Three of these grip small parts in a robot's hand, so 1,500 are needed a year. Heights are from the hand's mounting face and distances from its centre line: each finger is screwed to the outer side of a hinged knuckle, a flat face at 24 mm that ends at −104 mm, with two M3 threads at −87 and −99 mm, inside a slot 9.6 mm wide. The hinge lies at 19 mm and −80 mm, swings from 9° inward to 40° outward and gives 1.5 N m, or 2 at its peak. Glued rubber 1 mm thick will cover the gripping end, whose bare inner face should lie 18 to 20 mm from the centre, down to −173 mm, and leave room above it for a part that is wider there.

At its peak the hinge pushes the tip with 2,000 / 93 = 21.5 N. The part pushes back outward, which bends the finger away from the knuckle, so the worst place is the lower screw hole: 21.5 × 74 / (5.6 × 3.5² / 6) = 139 MPa. With 7075-T6 that leaves more than a threefold margin at a thickness of only 3.5 mm.

The width is 9 mm, so it clears the slot by 0.3 mm on each side. From the knuckle the finger bows out to almost 31 mm, then comes back in to about 18 mm at the grip. The bow leaves the room for a part that is wider above its gripped end.

All of that shape lies in one plane. The finger is milled on its side from flat bar, and the bends are rounded by 5 mm, so that an ordinary 10 mm cutter can follow them. The two screw holes are drilled in a jig.

The model, in FreeCAD:

```python
"""Finger."""

import FreeCAD as App
import Part
from FreeCAD import Vector

CLEAR = {2: 2.4, 3: 3.4, 4: 4.5, 6: 6.6, 10: 11}
FINGER_LINE = ((24, -82), (24, -104), (31, -131), (23.5, -144), (18.8, -154), (18.3, -165), (19.5, -173))  # its inner face
FINGER_WIDTH = 9
FINGER_THICK = 3.5
FINGER_SCREWS_Z = (-87, -99)


def finger_outline(line):
    inner = [Vector(r, -FINGER_WIDTH / 2, z) for r, z in line]
    outer = [Vector(r + FINGER_THICK, -FINGER_WIDTH / 2, z) for r, z in line[::-1]]
    return Part.makePolygon(inner + outer + inner[:1])


def finger_holes():
    return [
        Part.makeCylinder(CLEAR[3] / 2, FINGER_THICK + 2, Vector(FINGER_LINE[0][0] - 1, 0, z), Vector(1, 0, 0))
        for z in FINGER_SCREWS_Z
    ]


def make_finger():
    finger = Part.Face(finger_outline(FINGER_LINE)).extrude(Vector(0, FINGER_WIDTH, 0))
    top, bottom = FINGER_LINE[0][1], FINGER_LINE[-1][1]
    # the edges across the width at every bend, but not at the two ends
    bends = [
        e for e in finger.Edges
        if abs(e.CenterOfMass.y) < 0.001 and bottom + 0.001 < e.CenterOfMass.z < top - 0.001
    ]
    finger = finger.makeFillet(5, bends)
    return finger.cut(finger_holes())


result = make_finger()
Part.show(result)
```
